A bent tube leg has to be fastened under the 18 mm bottom board of a chest, and this part spreads its load into the board. The leg's level arm, 25 mm in diameter, runs along the part's centre line and is welded to its underside.

Distances are from the foot's axis, along the arm. The board has four M6 threaded inserts, at 86 and 294 mm, 22 mm to each side of the centre line. Their bolts have button heads 10.5 mm across. The bend of the tube ends at 50 and the tube itself at 330; the last 15 mm must stay free of weld.

The worst load is a 200 N push at the floor, across the arm. The floor is 150 mm below the part, so the moment is 30 Nm. The buyer bolts it on with a hex key. Four a chest, 20,000 a year.

It is welded to a steel tube, so it is mild steel too. At 20,000 a year, one die that blanks the outline and pierces the holes pays for itself.

The outline is 240 x 68 mm: 16 mm beyond the bolts lengthwise and 12 mm sideways. The width matters, because a push across the arm tips the plate about its long edge. The two bolts on the far side then have a lever of 56 mm, and each pulls with 30,000 / (2 x 56) = 268 N.

Taking 40 mm of plate round each bolt, bent over the 22 mm to the centre line, a thickness of 3 mm sees 268 x 22 / 60 = 98 N/mm². Yield is 235.

The holes are 6.6 mm, which leaves 0.6 mm for the inserts' scatter. Corners of R12 leave nothing sharp under the chest. The plate is powder coated together with the leg.

The part in CadQuery (millimetres):

```python
"""Leg plate. The origin is the middle of its underside, 190 mm from the foot's axis; X runs along the arm, away from the foot."""

import cadquery as cq

PLATE_L = 240
PLATE_W = 68
PLATE_T = 3
PLATE_R = 12
PLATE_PITCH, PLATE_HOLE = (208, 44), 6.6

result = (
    cq.Workplane("XY")
    .box(PLATE_L, PLATE_W, PLATE_T, centered=(True, True, False))
    .edges("|Z")
    .fillet(PLATE_R)
    .faces(">Z")
    .workplane()
    .rarray(PLATE_PITCH[0], PLATE_PITCH[1], 2, 2)
    .hole(PLATE_HOLE)
)
```
